Doors, posts and floor of a steel switchgear enclosure are bonded with 12 AWG copper wires, each ending in an M6 ring. Design the tab that carries one ring on an M6 bolt and nut, with serrated washers 11 mm across. The tab is fixed to a flat steel surface, and the bolt's axis runs parallel to that surface. Flanges beside it rise as much as 35 mm from the surface, and bolt head, nut and wire must pass above them. The tab should conduct at least as well as its wire. It lives inside an outdoor cabinet; 1,200 are needed a year.

I make the tab from the same 3.04 mm mild steel as the enclosure, so that it welds on readily. It is laser-cut and bent once: a 32 mm foot for the weld and a 60 mm upright leg, both 20 mm wide.

The flanges set the height of the hole. At 42 mm the corners of an M6 head reach down to 36 mm, just above the 35 mm flange.

The 6.6 mm hole leaves (20 - 6.6) x 3.04 = 41 mm² of steel. Steel conducts about a ninth as well as copper, so this equals some 4.6 mm² of copper, against 3.3 mm² in the wire. The serrated washers bite through the powder coat to bare metal.

The model, in FreeCAD:

```python
"""Earth lug."""

import math
import FreeCAD as App
import Part
from FreeCAD import Vector

SHEET = 3.04
BEND_R = {SHEET: 3.2}
CLEAR = {5: 5.5, 6: 6.6, 8: 9, 10: 11}
CLIP_FOOT = 32
CLIP_LEG = 60
CLIP_HOLE = 42
EARTH_LUG_W = 20


def folded(y, leg, foot, t):
    """Section of a folded sheet."""
    r = BEND_R[t]
    c = r + t  # bend centre, in from both outer faces
    outer_mid = c - (r + t) * math.sqrt(0.5)
    inner_mid = c - r * math.sqrt(0.5)

    def line(x1, z1, x2, z2):
        return Part.LineSegment(Vector(x1, y, z1), Vector(x2, y, z2)).toShape()

    edges = [
        line(0, leg, 0, c),
        Part.Arc(Vector(0, y, c), Vector(outer_mid, y, outer_mid), Vector(c, y, 0)).toShape(),
        line(c, 0, foot, 0),
        line(foot, 0, foot, t),
        line(foot, t, c, t),
        Part.Arc(Vector(c, y, t), Vector(inner_mid, y, inner_mid), Vector(t, y, c)).toShape(),
        line(t, c, t, leg),
        line(t, leg, 0, leg),
    ]
    return Part.Face(Part.Wire(edges))


width = EARTH_LUG_W
hole = CLEAR[6]

part = folded(-width / 2, CLIP_LEG, CLIP_FOOT, SHEET).extrude(Vector(0, width, 0))
part = part.cut(Part.makeCylinder(hole / 2, 40, Vector(-20, 0, CLIP_HOLE), Vector(1, 0, 0)))

result = part
Part.show(result)
```
